In each side of a glazed display case, a low rail joins the front and rear posts under a glass pane. The case stands on a flat top, and the rail rests on it. Measure from the rail's outer face, its lower edge and the middle of its length.

- Posts: 25 mm thick, 278 mm apart, with 8 mm holes 15 mm deep, 12.5 mm in, 20 and 39 mm up.
- Display floor: 18 mm board against the inner face, its top 22 mm up, with 8 mm holes 22 mm deep, 96 mm each side of the middle and 13 mm up.
- Pane: 3 mm glass of 1.9 kg, lower edge 58.5 mm up; the visible opening starts 65 mm up. It goes in from inside, with 1 mm of silicone and a 9 mm strip.
- The posts' glass rebates are 8 mm wide and start 12 mm in.
- 800 a year, for both sides.

Since the rail rests on the top below, it hardly bends. Its work is to join four neighbours accurately. It is solid cherry, moulded to one section, cut to 278 mm and bored.

The section is 65 mm high and 25 mm thick, flush with the posts. Its upper inner edge has a rebate 8 mm wide and 13 mm deep, in line with theirs. Glass, silicone and strip fill it: 3 + 1 + 9 = 13 mm. The pane laps the rail by 6.5 mm and keeps 1.5 mm of room below. The upper outer edge is rounded by 1.5 mm, and the lower edge stays square.

Two 8 mm holes in each end, 22 mm deep, take dowels from the posts; a pair stops the rail from turning. Two more in the inner face, 15 mm deep, hold the floor. All holes are symmetrical about the middle, so the same rail fits the left and the right side.

The model, in CadQuery:

```python
"""Hutch bottom side rail: x runs up from its lower edge, y inward from its outer face, z along it from the middle."""

import cadquery as cq

HUTCH_D = 440
BOARD = 22  # from the case's front to the posts, and from the rail's lower edge to the floor's top
THIN_BOARD = 18  # display floor
SIDE_T, POST = 25, 70  # side frames
SIDE_RAIL = 65
ARRIS = 1.5  # rounded edges
HUTCH_SIDE = HUTCH_D - BOARD
REBATE_W, REBATE_D = 8, 13
SIDE_LIGHT = HUTCH_SIDE - 2 * POST
DOWEL_D = 8
DOWEL_L = 35
DOWEL_IN = 14
FACE_HOLE, END_HOLE = DOWEL_IN + 1, DOWEL_L - DOWEL_IN + 1
SIDE_DOWELS = (-96, 96)


def rail_dowels(w):
    return 20, w - 26


BOARD_IN = BOARD - THIN_BOARD / 2  # middle of the floor, from its side rail's edge
w = SIDE_RAIL

rail = (
    cq.Workplane("XY")
    .polyline([
        (w, 0),
        (w, SIDE_T - REBATE_D),
        (w - REBATE_W, SIDE_T - REBATE_D),
        (w - REBATE_W, SIDE_T),
        (0, SIDE_T),
        (0, 0),
    ])
    .close()
    .extrude(SIDE_LIGHT / 2, both=True)
    .edges("|Z and >X and <Y")
    .fillet(ARRIS)
)

end_holes = (
    cq.Workplane("XY", origin=(0, 0, SIDE_LIGHT / 2))
    .pushPoints([(x, SIDE_T / 2) for x in rail_dowels(w)])
    .circle(DOWEL_D / 2)
    .extrude(-END_HOLE)
)
face_holes = (
    cq.Workplane("XZ", origin=(0, SIDE_T, 0))
    .pushPoints([(BOARD_IN, z) for z in SIDE_DOWELS])
    .circle(DOWEL_D / 2)
    .extrude(FACE_HOLE)
)

result = rail.cut(end_holes).cut(end_holes.mirror("XY")).cut(face_holes)
```
